The steering tiller of a walk-behind robot stands behind the machine's tail on a square tube. A pair of side plates reaches back to it from the steering shaft. Datum: the shaft's axis, and the underside of the 40 mm wide block clamped on it.

- Front bolts, M10, through the block: on the axis, 25 mm up, and 54 mm behind it, 21 mm up.
- Rear bolts, M10, through the 40 mm tube: 305.5 mm behind, 30 mm below the datum, and 315 mm behind, 39 mm above. The tube leans back 8°.
- The block is 60 mm high and runs from 30 mm ahead of the axis to 84 mm behind. A flat cap lies on it and reaches over both plates, so they must end below the block's top there.
- The hood beneath lies at least 27 mm under the datum near the shaft, at least 40 mm at 150 mm from it, and lower beyond.
- Sideways push at the grips, 400 mm behind the axis and 445 mm above the datum: 200 N, steering ±90°.
- 120 plates a year.

Both the block and the tube are 40 mm wide, so two flat plates can clamp them without a bend or a spacer. That makes each plate one laser cut in 6 mm S355, powder coated, and the same for left and right.

The free length between block and tube is about 200 mm. A 200 N push bends each plate sideways by 100 N x 0.1 m = 10 N m, or 22 MPa where it leaves the block, 77 mm high. Acting about 420 mm higher, it also twists the pair: 1.8 kN up on one plate and down on the other, about 30 MPa more.

The lower edge slopes down toward the rear, because the tube's foot lies lower than the block while the hood is highest near the shaft. The plate is tallest at the tube, where the two bolts stand 70 mm apart and resist the tiller's rocking. Holes are 10.5 mm, so four bolts go in without reaming.

CAD program (CadQuery, mm):

```python
"""Tiller cheek. Drawn as (y, z): y forward from the steering shaft's axis, z up from the floor. The block's underside, the brief's datum, is at z = 845."""

import math
import cadquery as cq

TILLER_Z = (845, 905)
TILLER_CHEEK_T = 6
TILLER_BOLTS = [(0, 870), (-54, 866)]  # y from the shaft's axis, z from the floor
TILLER_BLOCK_Y = (-84, 30)
STEM_FOOT = (-302, 790)
STEM_LEAN = 8
STEM_BOLTS = (25, 95)


def rounded(corners):
    """A closed outline through corners (u, v, radius)."""
    points, runs = [cq.Vector(u, v) for u, v, _ in corners], []
    for k, ((_, _, r), p) in enumerate(zip(corners, points)):
        back, on = (points[k - 1] - p).normalized(), (points[(k + 1) % len(points)] - p).normalized()
        half = math.acos(back.dot(on)) / 2
        runs.append([p + back * (r / math.tan(half)), p + (back + on).normalized() * (r / math.sin(half) - r), p + on * (r / math.tan(half))])
    outline = cq.Workplane("XY").moveTo(runs[0][0].x, runs[0][0].y).threePointArc(runs[0][1], runs[0][2])
    for start, middle, end in runs[1:]:
        outline = outline.lineTo(start.x, start.y).threePointArc(middle, end)
    return outline.close()


def on_stem(along, ahead=0):
    lean = math.radians(STEM_LEAN)
    return STEM_FOOT[0] - along * math.sin(lean) + ahead * math.cos(lean), STEM_FOOT[1] + along * math.cos(lean) + ahead * math.sin(lean)


part = rounded(
    [
        (*on_stem(2, -19), 8),
        (*on_stem(0, 20), 30),
        (TILLER_BLOCK_Y[1], TILLER_Z[0], 6),
        (TILLER_BLOCK_Y[1], TILLER_Z[1] - 1, 6),
        (*on_stem(116, -19), 8),
    ]
).extrude(TILLER_CHEEK_T)
holes = (
    cq.Workplane("XY")
    .pushPoints(TILLER_BOLTS + [on_stem(k) for k in STEM_BOLTS])
    .circle(10.5 / 2)
    .extrude(TILLER_CHEEK_T)
)

result = part.cut(holes)
```
